An indoor robot of about 42 kg has two sprung drive wheels. This arm carries one wheel's gearmotor and lets it rise and fall. Datum: the wheel axis, x aft, y up.

- Gearmotor: 40 mm spigot on the wheel axis, four M5 threads on a 52 mm circle at 45°.
- Pivot: 10 mm pin at (−137, −37) in a pressed bush 13.03 mm outside and 20 mm long. The fork there is 20.4 mm wide with its roof at y = −19.
- A fixed 9.95 mm pin at (−117, −37) must limit the swing to 5° each way.
- Coil spring seat, 30 mm across, held by one M3 screw, presses down at (−62, −13) with 85 to 143 N.
- Tyre load 107 N, 42 mm outboard of the arm's middle. With the robot lifted, the stop pin takes 520 N.
- Keep 20 mm off the floor, which is at y = −75.
- 300 a year.

The arm is a flat link with its fitted bores across it, so I mill it from 6061-T6 block, 20 mm thick to run in the 20.4 mm fork.

The stop needs no extra piece. A 13.5 mm hole round the fixed pin leaves 1.8 mm each way at 20 mm from the pivot, which is 5°. Between this hole and the 13 mm bush bore 6.75 mm of metal remains. With the robot lifted, the arm hangs on the pin by the 6.25 mm above the hole: 520 N over two sections of 6.25 × 20 mm is about 2 MPa of shear, which it holds easily.

A level perch at y = −13 takes the spring seat, with a blind M3 thread in its middle. Below that thread about 16 mm of height is left. The tyre's 107 N at 62 mm gives 6.6 N m there, or about 7 MPa. Standing 42 mm outboard, it also twists the arm with 4.5 N m, or about 4 MPa of shear. Together they count as about 10 MPa, and 6061-T6 yields at about 240 MPa.

Round the motor the outline widens to 33 mm from the axis, outside the M5 clearance holes. The pivot end is 26 mm high: its underside is 25 mm off the floor and its top 5 mm below the fork's roof. Outline corners have 8.5 mm radii for the cutter.

The model, in build123d:

```python
"""Swing arm."""

import math
from functools import cache
from build123d import *

CUT = Mode.SUBTRACT
ALONG_Y = Plane.ZX
CENTRE = [(0, 0)]


def polar(radius, angle):
    return radius * math.cos(math.radians(angle)), radius * math.sin(math.radians(angle))


def bolt_circle(diameter, count, first=None):
    return [polar(diameter / 2, (180 / count if first is None else first) + 360 * k / count) for k in range(count)]


PITCH = {2: 0.4, 2.5: 0.45, 3: 0.5, 4: 0.7, 5: 0.8, 6: 1, 8: 1.25}
CLEAR = {2: 2.4, 2.5: 2.9, 3: 3.4, 4: 4.5, 5: 5.5, 6: 6.6, 8: 9}
LEAD_IN = 0.4
STEP_Y = 102
WHEEL_D = 150
AXLE_Z = WHEEL_D / 2
SWING_T = 20
PIVOT_Y = -137
PIVOT_Z = 38
STOP_REACH = 20
PIN_D = 10
SWING_TRAVEL = 5
ARM_HALF = 13
ARM_BOSS = 33
GEARMOTOR_SCREWS = bolt_circle(52, 4)
SPRING_Y = -62
PERCH_Z = 62


def rod(d, z0, z1, at=CENTRE, plane=Plane.XY, mode=Mode.ADD):
    with BuildSketch(plane.offset(z0)) as sketch:
        with Locations(*at):
            Circle(d / 2)
    extrude(sketch.sketch, amount=z1 - z0, dir=plane.z_dir, mode=mode)


def bore(d, z0, z1, at=CENTRE, plane=Plane.XY):
    rod(d, z0, z1, at, plane, CUT)


def tap(m, z0, z1, at=CENTRE, plane=Plane.XY):
    """Blind threads from z0 to z1, with the core hole three pitches deeper."""
    bore(m, z0, z1, at, plane)
    bore(m - PITCH[m], z0, z1 + math.copysign(3 * PITCH[m], z1 - z0), at, plane)


def cone(d, z, depth, at=CENTRE, plane=Plane.XY):
    """A 90 degree cone, d across at z, that narrows toward z + depth."""
    radii = (d / 2, d / 2 - abs(depth))
    with Locations(*(plane.location * Pos(u, v, z + depth / 2) for u, v in at)):
        Cone(*(radii if depth > 0 else radii[::-1]), abs(depth), mode=CUT)


def seat(d, z0, z1, at=CENTRE, plane=Plane.XY):
    """A fitting bore with a lead-in at z0."""
    bore(d, z0, z1, at, plane)
    cone(d + 2 * LEAD_IN, z0, math.copysign(2 * LEAD_IN, z1 - z0), at, plane)


@cache
def make_swing_arm():
    """Origin on the wheel's axis: x aft, y up."""
    half, perch, pivot, boss = SWING_T / 2, PERCH_Z - AXLE_Z, PIVOT_Z - AXLE_Z, ARM_BOSS
    nose, under, over = PIVOT_Y - 11, pivot - ARM_HALF, pivot + ARM_HALF
    stop_hole = PIN_D + 2 * STOP_REACH * math.sin(math.radians(SWING_TRAVEL))
    with BuildPart() as part:
        with BuildSketch() as outline:
            Polygon((nose, under), (-STEP_Y, under), (-50, -boss), (20, -boss), (boss, -20), (boss, 20), (20, boss), (-24, boss), (SPRING_Y + 22, perch), (SPRING_Y - 18, perch), (-92, over),
                    (nose, over), align=None)
            fillet(outline.vertices(), 8.5)
        extrude(amount=half, both=True)
        seat(40, half, -half)
        bore(CLEAR[5], half, -half, GEARMOTOR_SCREWS)
        seat(13, half, -half, [(PIVOT_Y, pivot)])
        bore(round(stop_hole, 1), half, -half, [(PIVOT_Y + STOP_REACH, pivot)])
        tap(3, perch, perch - 6, [(0, SPRING_Y)], ALONG_Y)
    return part.part


result = make_swing_arm()
```
